A classroom robot has two of these, one per driven wheel. Each carries a motor and three parallel 2.5 mm steel shafts on a 3 mm wooden deck.

Datum: the wheel axle's line, the deck's top, and the bearing face beside the gears.
- Wheel axle: 13 mm up. Second shaft: 11.5 behind, 8.1 up. Third: 20.2 behind, 8.1 up.
- The gears stand outside the bearing face, up to 12.4 mm from it.
- Motor: axis lengthwise, 10.2 mm out from that face and 13.8 up, mounting face 28.4 behind the axle. It has a 6.2 mm boss and two M2 screws 12.4 mm apart on a 45° line. Its height must adjust by 0.3 mm each way to set a worm mesh.
- M3 deck bolts: 18.3 mm out from the face, 0.5 ahead of and 21 behind the axle.
- Load: 5 N upward on a wheel 55 mm out on the gear side.
- The wheel is on the gear side in one position and on the far side in the other.
- 3,000 a year, greased, dusty.

Three shafts and a motor must keep their centres, so everything sits in one folded piece instead of several bolted plates. At 3,000 a year simple blanking and folding dies can pay, and one hand of case serves both positions. The sheet is 1.21 mm galvanised steel, which needs no paint.

Two plates stand at a pitch of 15 mm, joined by a rear web. The 5 N wheel load gives 5 × 55/15 = 18 N downward at the far plate. That plate is raised 2.5 mm, except for a heel 6 mm long that stands on the deck and takes this force.

The shaft holes are 2.6 mm, drilled through both plates after folding so that they line up. A foot carries the 3.1 mm bolt holes, and a wall folded up from it holds the motor. Its boss and screws sit in upright slots with 0.4 mm of travel each way. A notch relieves the corner where the bends meet. Two further pairs of shaft holes and one foot hole are not used here.

The model, in CadQuery:

```python
"""Gear case."""

import math

import cadquery as cq

PLY = 3
DECK_Z = 10
FLOOR_Z = DECK_Z + PLY
WHEEL_D = 52
AXLE_Z = WHEEL_D / 2
MODULE = 0.5
SHIFT = 0.3  # profile shift: plus on the pinions, minus on the output gear
OUTPUT_TEETH = 40
LAY_PINION_TEETH, LAY_WHEEL_TEETH, WORM_PINION_TEETH = 10, 22, 12
WORM_PITCH_D = 5
RUN_BORE = 2.6
LAY_DROP = 23
CASE_T, CASE_BEND_R = 1.21, 1.2
CASE_FRONT, CASE_REAR, CASE_H = -4, 27.2, 27.5
FOOT_W, PLATE_PITCH, PLATE_LIFT = 22, 15, 2.5
HEEL_FRONT, HEEL_REAR = 7, 13  # the outer plate stands on the deck here, and so bears the long axle's leverage
WALL_GAP, NOTCH_DEPTH, CORNER_R = 1.5, 2, 0.8
FITTED_HOLE_D = 3.1
CASE_BOLTS = [(-18.3, -0.5), (-18.3, 21)]
SPARE_FOOT_HOLE = (-5.5, -0.5)
SPARE_HOLES = [(2, 22.8), (11, 17.8)]
MOTOR_X = -10.2  # a 3 mm driver passes the gears to both motor screws
BOSS_SLOT_W, MOTOR_SCREW_SLOT_W, MESH_ADJUST = 6.3, 2.2, 0.4  # the motor slides up or down in slots to set the worm's mesh


def polar(radius, degrees):
    angle = math.radians(degrees)
    return cq.Vector(radius * math.cos(angle), radius * math.sin(angle))


OUTPUT_AT = cq.Vector(0, AXLE_Z - FLOOR_Z)
LAY_AT = OUTPUT_AT + polar(MODULE * (OUTPUT_TEETH + LAY_PINION_TEETH) / 2, -LAY_DROP)
PINION_AT = LAY_AT + cq.Vector(MODULE * ((LAY_WHEEL_TEETH + WORM_PINION_TEETH) / 2 + SHIFT), 0)
MOTOR_Z = PINION_AT.y + (MODULE * WORM_PINION_TEETH + WORM_PITCH_D) / 2 + SHIFT * MODULE
SHAFT_HOLES = [(p.x, p.y) for p in (OUTPUT_AT, LAY_AT, PINION_AT)]
MOTOR_TURN = 45
MOTOR_SCREW_R = 6.2
MOTOR_Y = CASE_REAR + CASE_T


def motor_screw_holes():
    """The two screws in the motor wall, as (x, z) of the case."""
    return [cq.Vector(MOTOR_X, MOTOR_Z) + polar(MOTOR_SCREW_R, MOTOR_TURN + turn) for turn in (0, 180)]


t, r = CASE_T, CASE_BEND_R

# Foot and inner plate
angle = (
    cq.Workplane("XZ", origin=(0, CASE_FRONT, 0))
    .moveTo(-FOOT_W, 0)
    .lineTo(-r, 0)
    .tangentArcPoint((t, r + t), relative=False)
    .lineTo(t, CASE_H)
    .lineTo(0, CASE_H)
    .lineTo(0, r + t)
    .tangentArcPoint((-r, t), relative=False)
    .lineTo(-FOOT_W, t)
    .close()
    .extrude(-(CASE_REAR - r - CASE_FRONT))
)

# Rear web and outer plate
channel = (
    cq.Workplane("XY", origin=(0, 0, PLATE_LIFT))
    .moveTo(0, CASE_FRONT)
    .lineTo(t, CASE_FRONT)
    .lineTo(t, CASE_REAR - r)
    .tangentArcPoint((t + r, CASE_REAR), relative=False)
    .lineTo(PLATE_PITCH - r, CASE_REAR)
    .tangentArcPoint((PLATE_PITCH, CASE_REAR - r), relative=False)
    .lineTo(PLATE_PITCH, CASE_FRONT)
    .lineTo(PLATE_PITCH + t, CASE_FRONT)
    .lineTo(PLATE_PITCH + t, CASE_REAR - r)
    .tangentArcPoint((PLATE_PITCH - r, MOTOR_Y), relative=False)
    .lineTo(t + r, MOTOR_Y)
    .tangentArcPoint((0, CASE_REAR - r), relative=False)
    .close()
    .extrude(CASE_H - PLATE_LIFT)
)
heel = cq.Workplane("XY", origin=(PLATE_PITCH, HEEL_FRONT, 0)).box(
    t, HEEL_REAR - HEEL_FRONT, PLATE_LIFT, centered=False
)

# Motor wall, folded up from the foot
wall = (
    cq.Workplane("YZ", origin=(-FOOT_W, 0, 0))
    .lineTo(CASE_REAR - r, 0)
    .tangentArcPoint((MOTOR_Y, r + t), relative=False)
    .lineTo(MOTOR_Y, CASE_H)
    .lineTo(CASE_REAR, CASE_H)
    .lineTo(CASE_REAR, r + t)
    .tangentArcPoint((CASE_REAR - r, t), relative=False)
    .lineTo(0, t)
    .close()
    .extrude(FOOT_W - WALL_GAP)
)

# Relief where the three bends meet
relief = cq.Workplane("XY", origin=(-WALL_GAP, CASE_REAR - NOTCH_DEPTH, 0)).box(
    2 * WALL_GAP + t, NOTCH_DEPTH, PLATE_LIFT, centered=False
)
case = angle.union(channel).union(heel).union(wall).cut(relief)

corners = [(t / 2, CASE_FRONT, CASE_H), (PLATE_PITCH + t / 2, CASE_FRONT, CASE_H), (PLATE_PITCH + t / 2, CASE_FRONT, PLATE_LIFT),
           (-FOOT_W, CASE_FRONT, t / 2), (-FOOT_W, CASE_REAR + t / 2, CASE_H), (-WALL_GAP, CASE_REAR + t / 2, CASE_H)]
corner_edges = [case.edges(cq.selectors.NearestToPointSelector(corner)).val() for corner in corners]
case = case.newObject(corner_edges).fillet(CORNER_R)

shaft_holes = (
    cq.Workplane("YZ")
    .pushPoints(SHAFT_HOLES + SPARE_HOLES)
    .circle(RUN_BORE / 2)
    .extrude(PLATE_PITCH + t)
)
foot_holes = (
    cq.Workplane("XY")
    .pushPoints(CASE_BOLTS + [SPARE_FOOT_HOLE])
    .circle(FITTED_HOLE_D / 2)
    .extrude(t)
)
boss_slot = (
    cq.Workplane("XZ", origin=(0, MOTOR_Y, 0))
    .pushPoints([(MOTOR_X, MOTOR_Z)])
    .slot2D(2 * MESH_ADJUST + BOSS_SLOT_W, BOSS_SLOT_W, 90)
    .extrude(t)
)
screw_slots = (
    cq.Workplane("XZ", origin=(0, MOTOR_Y, 0))
    .pushPoints(motor_screw_holes())
    .slot2D(2 * MESH_ADJUST + MOTOR_SCREW_SLOT_W, MOTOR_SCREW_SLOT_W, 90)
    .extrude(t)
)

result = case.cut(shaft_holes).cut(foot_holes).cut(boss_slot).cut(screw_slots)
```
